The front of a robot vacuum rests on a small swivelling caster. Please design its fork. Heights are from the floor.

The chassis has a round well of radius 15.5 mm at its mouth, at height 11, with its roof at 22. From there a hole 8.2 mm wide leads up to a bearing face at 25, which has a 3.2 mm hole through to 38. A headed steel stem, 3 mm in diameter, comes down through it from above and ends at 17.4. It must turn with the fork and hold it up when the robot is lifted.

The roller is 17 mm across and 12 mm wide and turns on a headed steel pin, 2 mm in diameter and 17 mm long. Its axis is 8.5 mm above the floor.

The load is at most 10 N, with knocks from door sills. The fork has to follow every turn by itself, without lubrication, among hair and dust. Quantity: 60,000 a year.

To follow by itself, the roller must trail the swivel, and friction at the top must be small. The roller's axis lies 6 mm behind the stem, so it sweeps a radius of 14.5 mm and stays inside the well. The weight goes into the chassis through a collar 4.4 mm wide; friction there acts at about 2 mm from the axis, against 6 mm of trail. The mean pressure is 10 / 7.2 = 1.4 MPa. The trail also tilts the stem in its hole, which adds some friction.

Acetal slides dry on the chassis, and injection moulding makes the fork in one piece, with two side pins for the axle holes.

A disc 28 mm across and 2 mm thick carries two cheeks, each 2.6 mm thick, with about 0.4 mm beside the roller at the pin. A cross wall with two gussets in front stiffens them against knocks. The stem is pressed 7.6 mm deep into a 2.96 mm hole, and the pin into holes of 1.98 mm.

CAD program (OpenSCAD, mm):

```openscad
// Caster fork. It swivels on a steel stem.

$fn = 96;

THIN = 2;
DRAFT = 1;
BELLY = 11;
CASTER_Z = 22;
TRAIL = 6;
ROLLER_D = 17;
ROLLER_W = 12;
THRUST_D = 4.4;
THRUST_Z = 25;
STEM_TOP = 38;
CASTER_STEM = [3, 21];

disc = CASTER_Z - 2.5;
foot = STEM_TOP + 0.4 - CASTER_STEM[1];
eps = 0.01;

// Starts its children at z0 and points them toward z1.
module from_to(z0, z1) {
    translate([0, 0, z0])
        mirror([0, 0, z1 < z0 ? 1 : 0])
            children();
}

// A disc that has its full size at z0 and narrows toward z1.
module drafted_disc(d, z0, z1, draft = DRAFT) {
    h = abs(z1 - z0);
    from_to(z0, z1)
        cylinder(h = h, r1 = d / 2, r2 = d / 2 - h * tan(draft));
}

// A plate that has its full size at z0 and narrows toward z1.
module drafted_plate(length, width, z0, z1, r = 0, draft = DRAFT) {
    h = abs(z1 - z0);
    inset = h * tan(draft);
    from_to(z0, z1)
        if (r > 0)
            hull()
                for (x = [-1, 1], y = [-1, 1])
                    translate([x * (length / 2 - r), y * (width / 2 - r), 0])
                        cylinder(h = h, r1 = r, r2 = r - inset);
        else
            linear_extrude(height = h, scale = [1 - 2 * inset / length, 1 - 2 * inset / width])
                square([length, width], center = true);
}

difference() {
    union() {
        translate([0, 0, disc])
            cylinder(h = THIN, d = 28);
        drafted_disc(7, disc + THIN, THRUST_Z - 0.6);
        drafted_disc(7, disc, foot, 3);
        translate([0, 0, THRUST_Z - 0.6])
            cylinder(h = 0.6, d = THRUST_D);

        // Fork arms
        for (side = [1, -1])
            translate([side * (ROLLER_W / 2 + 1.55), -TRAIL + 1.5, 0])
                drafted_plate(2.6, 13, disc, ROLLER_D / 2 - 3, r = 1);

        // Rear wall and the ribs that join it to the arms
        translate([0, 6, 0])
            drafted_plate(16, 2, disc, BELLY);
        for (side = [1, -1])
            translate([side * (ROLLER_W / 2 + 1.55), 4, 0])
                drafted_plate(2.2, 6, disc, BELLY);
    }

    // Stem bore
    translate([0, 0, foot - eps])
        cylinder(h = THRUST_Z - foot + 2 * eps, d = CASTER_STEM[0] - 0.04);

    // Axle holes
    translate([0, -TRAIL, ROLLER_D / 2])
        rotate([90, 0, 90])
            cylinder(h = 20, d = 1.98, center = true);
}
```
